A drip tray of 2 mm sheet under a food-plant manifold must empty into a 129 x 2 waste pipe that is welded on at its left side. Take the wall's inner face as datum: the pipe's axis runs square to it, 2 mm above the tray floor's upper face at the wall, and the floor rises from there at about 1.3% inward and 2.8% to both sides. The joint to the pipe must stand clear of the wall's outer face, 2 mm out from the datum. A separate plate closes the inner end. It carries drips and rinse water without pressure, and 40 are made a year.

A whole pipe that began at the wall would keep its lower half below the floor, where water couldn't enter it. I therefore carry the pipe 123 mm into the tray and leave only its lower half there. It becomes a trough set into the floor, 62.5 mm deep inside, and water falls in over three edges.

The trough's edges lie on the pipe's axis. By its inner end and its two sides the floor has risen almost to that height, so the edges stand less than half a millimetre proud and the weld can be dressed flush.

Outside, the full round runs 42 mm from the datum, 40 mm clear of the wall, for the pipe weld. The section is the waste pipe's own, 129 x 2, in 304. I cut the developed shape from sheet by laser, then roll it and weld the seam.

CAD program (CadQuery, mm):

```python
"""Tray outlet. EN 10357 A DN125; inside the tray only its lower half is left."""

import cadquery as cq

OUTLET_D = 129
OUTLET_IN = 123
OUTLET_OUT = 42
LINE_WALL = 2

result = (
    cq.Workplane("YZ", origin=(-OUTLET_OUT, 0, 0))
    .circle(OUTLET_D / 2)
    .circle(OUTLET_D / 2 - LINE_WALL)
    .extrude(OUTLET_OUT + OUTLET_IN)
    .cut(
        cq.Workplane("XY").box(
            OUTLET_IN, 2 * OUTLET_D, OUTLET_D, centered=(False, True, False)
        )
    )
)
```
